On each side of a pallet-carrying robot, a rocking arm links a drive wheel to a caster and swings 2.2° each way on one pivot. This part is the pivot. It passes through reamed 20 mm holes in two steel walls, 4 mm thick outside and 6 mm inside, which measure 90 mm over their outer faces. The arm's 76 mm hub lies between them and has a dry 20 mm bush, 21.5 mm long, in each end. The worst load is 6 kN, in a laden brake stop, shared by both bushes. The part must go in and come out from the outer side and must not turn in the thin wall, which offers an M4 thread 15 mm from the pivot's axis. Make 400 a year, for damp, dusty halls.

Dry bushes need a hard, smooth, round partner, so this is a turned pin of 42CrMo4. Its shank is induction hardened to about 54 HRC and ground to 19.95 mm, which slides through the reamed holes. Blackening and oil protect the rest.

Strength isn't critical. Each bush passes 3 kN about 14 mm from the middle of its wall, so the pin bends with 42 N m. On 780 mm³ that is 54 MPa.

The head is 28 mm across and 4 mm thick and stops the pin against the outer wall. A round notch in its rim, 15 mm from the axis, fits around the head of an M4 screw. That screw keeps the pin from turning and wearing the 4 mm wall.

At the other end, a 1.3 mm groove takes a standard circlip. It starts 90.6 mm under the head, which leaves room for a 0.5 mm shim and a little play.

The model, in build123d:

```python
"""Rocker pin."""

from build123d import *

WALL_T = 4
BAY_WALL_X = 260
SIDE_WALL_X = 346
PIVOT_D = 20
PIN_HEAD_D, PIN_HEAD_T, PIN_NOTCH_R, KEEPER_R = 28, 4, 3.7, 15  # a screw's head in its notch keeps the pin from turning
PIN_PLAY = 0.05
SHIM_T = 0.5
CUT = Mode.SUBTRACT


def rod(d, z0, z1, *places, mode=Mode.ADD):
    """A cylinder from z0 to z1 along each place's z axis."""
    with Locations(*[place * Pos(0, 0, (z0 + z1) / 2) for place in places or [Pos()]]):
        Cylinder(d / 2, abs(z1 - z0), mode=mode)


def drill(d, depth, *places):
    """Holes into the faces at these places."""
    rod(d, -depth, 0, *places, mode=CUT)


def outline(points, plane=Plane.XY, radius=0):
    """A polygon on a plane; a point's third number rounds that corner."""
    with BuildSketch(plane) as shape:
        with BuildLine():
            Polyline([p[:2] for p in points], close=True)
        make_face()
        for p in points:
            if r := p[2] if len(p) > 2 else radius:
                fillet(shape.vertices().sort_by_distance((*p[:2], 0))[0], r)
    return shape.sketch


def turn(*profile, mode=Mode.ADD):
    """Revolves (diameter, z) points about z."""
    revolve(outline([(d / 2, z) for d, z in profile], Plane.XZ), Axis.Z, mode=mode)


def break_ends(part, size=0.5):
    """Lead-in chamfers on both end faces of a turned piece."""
    rims = part.edges().filter_by(GeomType.CIRCLE).group_by(Axis.Z)
    chamfer(rims[0] + rims[-1], size)


notched = True

grip, d = SIDE_WALL_X + WALL_T - BAY_WALL_X + SHIM_T + 0.1, PIVOT_D - PIN_PLAY
with BuildPart() as pin:
    turn((0, PIN_HEAD_T), (PIN_HEAD_D, PIN_HEAD_T), (PIN_HEAD_D, 0), (d, 0), (d, -grip), (19, -grip), (19, -grip - 1.3), (d, -grip - 1.3), (d, -grip - 3.8),
         (0, -grip - 3.8))  # groove DIN 471
    break_ends(pin, 0.8)
    if notched:
        drill(2 * PIN_NOTCH_R, PIN_HEAD_T, Pos(KEEPER_R, 0, PIN_HEAD_T))

result = pin.part
```
